In a small dosing pump, a 5 mm stainless rod rises through the bottom of a PTFE valve block and strokes 40 mm. An O-ring of 5 x 1.5 mm seals it. This part keeps the O-ring in place and must come out by hand when the ring is worn.

The recess in the block, measured up from its lower face: thread M12 x 1 to 8.5 mm, bore 11 mm to 10 mm, then the O-ring's seat, 7.5 mm wide, to 12 mm. At the top of the stroke, the yoke on the rod comes within 6.5 mm of the lower face.

With a blocked line the motor can put 150 N on the plunger, which pushes about 120 N onto the ring. Reagents may seep down the rod. The part must not score it. 250 a year.

The rod slides through this part all day, so I choose acetal: it doesn't score steel, and it holds a fine thread. Water, alcohols and weak alkalis that seep down the rod don't harm it, but strong acids do; for a pump that doses those, the part must be turned from PVDF instead. At 250 a year it is turned from bar in one clamping.

The nose reaches 9.9 mm into the block, 0.1 mm short of the O-ring's seat. So the head stops against the block's face before the nose can crush the ring, and the squeeze doesn't depend on how hard somebody tightens it. The 5.1 mm bore leaves 0.05 mm round the rod, too little for the ring to creep into. A 0.3 mm chamfer at the nose's mouth would open that gap to 0.35 mm just where the ring bears, so this edge stays sharp, with only the burr taken off.

The M12 x 1 thread is 5.5 mm long. Under 120 N it sees less than 1 MPa of shear. Beneath the head a 10.6 mm relief lets the thread run out, and the 10 mm nose clears the 11 mm bore. The head is 18 mm wide for the fingers but only 3 mm thick, so the yoke still passes with 3.5 mm to spare. So thin a rim slips in wet fingers if it is smooth, so it has a straight knurl of 0.8 mm pitch, cut 0.35 mm deep in the same clamping.

CAD program (FreeCAD, mm):

```python
"""Rod gland. M12 x 1, with a knurled head that seats under the valve block."""

import FreeCAD as App
import Part
from FreeCAD import Vector

PUMP_ROD_D = 5


def outline(points):
    """A polygon in the XZ plane."""
    return Part.Face(Part.makePolygon([Vector(x, 0, z) for x, z in points + points[:1]]))


def stepped(z, outside, inside=(), edge=0.5):
    """Half the section of a turned piece from z upward. Steps are (diameter, up to z); outer corners and both mouths are chamfered."""
    def steps(rows):
        tops = [z, *(top for _, top in rows)]
        return [Vector(d / 2, 0, h) for (d, top), low in zip(rows, tops) for h in (low, top)]
    top = outside[-1][1]
    ring = steps(outside) + steps(inside or [(0, top)])[::-1]
    points = []
    for k, p in enumerate(ring):
        a, b = ring[k - 1] - p, ring[(k + 1) % len(ring)] - p
        cut = min(edge, a.Length / 3, b.Length / 3)
        if cut and p.x > 0 and a.cross(b).y > 0 and (k < 2 * len(outside) or p.z in (z, top)):
            points += [p + a * (cut / a.Length), p + b * (cut / b.Length)]
        else:
            points.append(p)
    return outline([(p.x, p.z) for p in points])


SEAL_NUT_D = 12
SEAL_NUT_L = 10
GLAND_HEAD = (18, 3)
KNURL_TEETH, KNURL_CUT = 71, 0.5  # 0.8 pitch; the corner of a square of this side cuts each groove 0.35 deep

origin, axis = Vector(0, 0, 0), Vector(0, 0, 1)
head, height = GLAND_HEAD
bore, top, edge = (PUMP_ROD_D + 0.1) / 2, SEAL_NUT_L - 0.1, 0.3
part = stepped(-height, [(head, 0), (SEAL_NUT_D - 1.4, 1.5), (SEAL_NUT_D, SEAL_NUT_L - 3), (SEAL_NUT_D - 2, top)], edge=edge).revolve(origin, axis, 360)

# The bore is chamfered at the head only; its mouth at the nose stays sharp, to keep the O-ring out of the gap
part = part.cut(outline([(0, -height), (bore + edge, -height), (bore, edge - height), (bore, top), (0, top)]).revolve(origin, axis, 360))

groove = Part.makeBox(KNURL_CUT, KNURL_CUT, height, Vector(-KNURL_CUT / 2, -KNURL_CUT / 2, -height))
groove.rotate(origin, axis, 45)
groove.translate(Vector(head / 2, 0, 0))
part = part.cut([groove.rotated(origin, axis, k * 360 / KNURL_TEETH) for k in range(KNURL_TEETH)])

result = part
Part.show(result)
```
